The centre leg of our pallet vehicle has a thin upright spine, and the deck above it needs something to sit on and be held by. Up to 5 kN of pallet load comes down here. The deck must be released from above for service.

Measured from the middle plane (x), mid-length (y, rearward positive) and the floor (z):
- Spine: steel, 8 mm thick, centred on x = 0, top edge at z = 137, from y = -560 to 745.
- An axle drops into the spine from above between y = 670 and 690. Keep that open.
- Deck: 5 mm steel, 182 mm wide, underside at z = 145.
- A bracket travels along each side at z = 138 to 142, with its inner edge at x = 31.

Indoors, in a painted weldment. One a vehicle, 200 a year.

An 8 mm edge can neither steady a 182 mm wide deck nor take screws, so the spine gets a flange: a flat bar of S235, laser-cut and welded along its top. It is 8 mm thick, which fills the height between spine and deck.

The width is 50 mm. That leaves 6 mm to the travelling bracket on each side. The bar runs from y = -490 to 665 and stops 5 mm short of the axle's way in.

Eight M6 threads hold the deck, in four pairs. They stand 16 mm off the middle, so each hole clears the spine's face by 9 mm and can be drilled and tapped right through after welding. A countersunk M6 × 12 passes the 5 mm deck and finds 7 mm of thread, without reaching below the cap.

The part in FreeCAD (millimetres):

```python
"""Spine cap. x and y are the vehicle's; z = 0 is the cap's underside, 137 mm above the floor."""

import FreeCAD as App
import Part
from FreeCAD import Vector

CAP_X = 25
CAP_T = 8
CAP_END = 665
CAP_SCREWS = [(x, y) for y in (-440, -60, 320, 645) for x in (-16, 16)]
CAB_BACK = -490


def holes(d, points, depth):
    return [Part.makeCylinder(d / 2, depth, Vector(x, y, 0)) for x, y in points]


def make_spine_cap():
    cap = Part.makeBox(2 * CAP_X, CAP_END - CAB_BACK, CAP_T, Vector(-CAP_X, CAB_BACK, 0))
    return cap.cut(holes(6, CAP_SCREWS, CAP_T))


result = make_spine_cap()
Part.show(result)
```
